At the end of its travel, a robot axis runs a cast lug against a fixed steel block. This part softens the contact.

- It sits on the block's side face, of which an area 28 mm wide and 36 mm high is exposed.
- The lug meets it squarely, across the full width but only over about the top 27 mm of the height; up to 12 mm is free between block and lug.
- Slow contacts are common in setting up. The worst steady push is 47 kN: 8,300 N m at 176 mm from the axis.
- The block, not this part, has to absorb a crash at speed.
- Grease, dust and weld spatter reach it.
- Three blocks, each used from both sides, on 800 robots: 4,800 a year.

A plain rectangular pad does this job: 36 × 28 mm, so it covers the exposed face, and 10 mm thick, within the 12 mm available. Polyurethane stands grease and abrasion and springs back after light contacts.

The lug covers 27 × 28 mm = 756 mm² of the pad, so at 47 kN the pressure is 47,000 / 756 mm² = 62 MPa. The pad then squeezes thin and still passes the whole push on to the steel behind it, so it can stay flattened or tear. It is a wearing part, to be looked at after any hard contact, slow ones too, and changed if it is flattened or torn.

The section is extruded bar with 3 mm corners, so each pad is one saw cut and needs no mould. It has no holes: it is bonded to the block, and no screw head can meet the lug when the pad is compressed.

CAD program (build123d, mm):

```python
"""Stop pad, lying on its bonded face: x runs up the block's side, z toward the lug."""

import math
from build123d import *

PAD_SIZE = (36, 28, 3)
PAD_T = 10


def point(axis, across, along):
    """A point from its place along an axis and its other two coordinates."""
    other = list(across)
    other.insert("xyz".index(axis), along)
    return Vector(*other)


def rect(u0, u1, v0, v1, r=0):
    return [(u0, v0, r), (u1, v0, r), (u1, v1, r), (u0, v1, r)]


def centred(width, height, r=0, centre=(0, 0)):
    return rect(centre[0] - width / 2, centre[0] + width / 2, centre[1] - height / 2, centre[1] + height / 2, r)


def path(points, closed=True):
    """Lines through (u, v) or (u, v, corner radius)."""
    spots, runs = [Vector(p[0], p[1]) for p in points], []
    for k, p in enumerate(points):
        here, r = spots[k], p[2] if len(p) > 2 else 0
        if not r:
            runs.append([here])
            continue
        a, b = (spots[k - 1] - here).normalized(), (spots[(k + 1) % len(spots)] - here).normalized()
        half = math.acos(a.dot(b)) / 2
        runs.append([here + a * (r / math.tan(half)), here + (a + b).normalized() * (r / math.sin(half) - r), here + b * (r / math.tan(half))])
    edges = []
    for k, run in enumerate(runs):
        if len(run) == 3:
            edges.append(Edge.make_three_point_arc(*run))
        ahead = runs[(k + 1) % len(runs)][0]
        if (closed or k + 1 < len(runs)) and (ahead - run[-1]).length > 1e-6:
            edges.append(Edge.make_line(run[-1], ahead))
    return Wire(edges)


def slab(axis, outline, a, b, mode=Mode.ADD, edge=0, draft=0):
    """Extrudes an outline along an axis from a to b; edge rounds the rim at b, and draft narrows it."""
    plane = {"x": Plane.YZ.offset(a), "y": Plane.XZ.offset(-a), "z": Plane.XY.offset(a)}[axis]
    sketch, way = plane * Face(outline if isinstance(outline, Wire) else path(outline)), point(axis, (0, 0), b - a)
    solid = extrude(sketch, abs(b - a), dir=way.normalized(), mode=Mode.PRIVATE).solid()
    if draft:
        solid = solid.draft(solid.faces().sort_by(Axis((0, 0, 0), way))[1:-1], Plane(plane.origin, z_dir=way), draft)
    add(solid.fillet(edge, solid.faces().sort_by(Axis((0, 0, 0), way))[-1].edges()) if edge else solid, mode=mode)


with BuildPart() as piece:
    slab("z", centred(*PAD_SIZE), 0, PAD_T)

result = piece.part
```
